Some users of a coin cell press seal to a height, so an adjustable stop must catch the sprung locating ring in the lower die and hold up to 19.6 kN, in steps of at most 0.15 mm. In heights from the die's floor, the ring's underside, with a 21 mm mouth, comes down from 19 mm and must be stopped anywhere from 14.9 to 16.5 mm, or at 14.2 mm to guard empty dies; the core in the middle has an M16 x 1 thread up to 15.2 mm and a shoulder at 16.7 mm, and the room is 35.5 mm across. The ring's spring, 29 mm inside and 32 mm outside, needs a seat at 5 mm when the stop is right down, an M4 jam screw with a 3 mm point comes in radially at 3.5 mm, and a key reaches in through a slot from 0 to 5 mm; electrolyte gets in, and 300 are needed a year.

The core's thread rises 1 mm a turn, so ten notches round the rim give steps of 0.1 mm. The jam screw enters a notch and only stops rotation; the thread takes the press force. With the nut fully up, 12.4 mm of thread are engaged. Counting half of that cylinder in shear, 19,600 N / 312 mm² = 63 MPa.

The nut is 14.2 mm high, so right down on the floor it already guards the empty dies. Screwed up 2.5 mm it reaches 16.7 mm, past the highest stop asked for. The ring lands on its 28 mm collar with 19,600 / 242 = 81 MPa.

The flange is 35 mm across and 5 mm thick, so even fully up it still covers the jam screw's axis and half of the key slot. Its 6 mm notches end at a 32 mm circle, just outside the spring that stands on it. I turn the nut from 420 stainless and mill the notches, which also serve the key.

The part in build123d (millimetres):

```python
"""Limit nut. Down on the die's floor it only guards the empty dies, and every size of cell is sealed by the gauge.
Turned up, it stops the locating ring at a set height: its thread takes the force, and the jam screw in a notch keeps it from turning."""

from build123d import *

FINE_EDGE = 0.3
LID_Z = 176
DIE_FLOOR_Z = 148.5
LID_SHANK = 5.5
RING_FLANGE_T = 3
RING_TRAVEL = 4.8  # 0.7 more than a CR2016, the thinnest cell, takes
RING_Z = LID_Z - LID_SHANK - RING_FLANGE_T
CORE_M = 16
LIMIT_D = 35
LIMIT_H = RING_Z - RING_TRAVEL - DIE_FLOOR_Z
LIMIT_FLANGE_T = 5
LIMIT_COLLAR_D = 28
LIMIT_NOTCHES = 10  # one for each 0.1 of height
LIMIT_NOTCH_D = 6
LIMIT_NOTCH_AT = 19  # from the axis to a notch's centre


def half_section(*corners):
    """The sketch of a turned shape, from corners (diameter, z)."""
    with BuildSketch(Plane.XZ) as sketch:
        Polygon(*[(d / 2, z) for d, z in corners], align=None)
    return sketch.sketch


def stepped(start, *steps):
    """The half section of a stepped shaft that begins at z = start; each step is (diameter, z of its end)."""
    corners, z = [(0, start)], start
    for d, end in steps:
        corners += [(d, z), (d, end)]
        z = end
    return half_section(*corners, (0, z))


def rims(builder, *circles):
    """The round edges at each (diameter, z)."""
    return [
        edge
        for edge in builder.edges().filter_by(GeomType.CIRCLE)
        if any(abs(2 * edge.radius - d) < 1e-3 and abs(edge.arc_center.Z - z) < 1e-3 for d, z in circles)
    ]


with BuildPart() as nut:
    revolve(stepped(0, (LIMIT_D, LIMIT_FLANGE_T), (LIMIT_COLLAR_D, LIMIT_H)), Axis.Z)
    Hole(CORE_M / 2)
    chamfer(rims(nut, (LIMIT_D, 0), (CORE_M, 0), (LIMIT_COLLAR_D, LIMIT_H), (CORE_M, LIMIT_H)), FINE_EDGE)
    with PolarLocations(LIMIT_NOTCH_AT, LIMIT_NOTCHES):
        Hole(LIMIT_NOTCH_D / 2)

result = nut.part
```
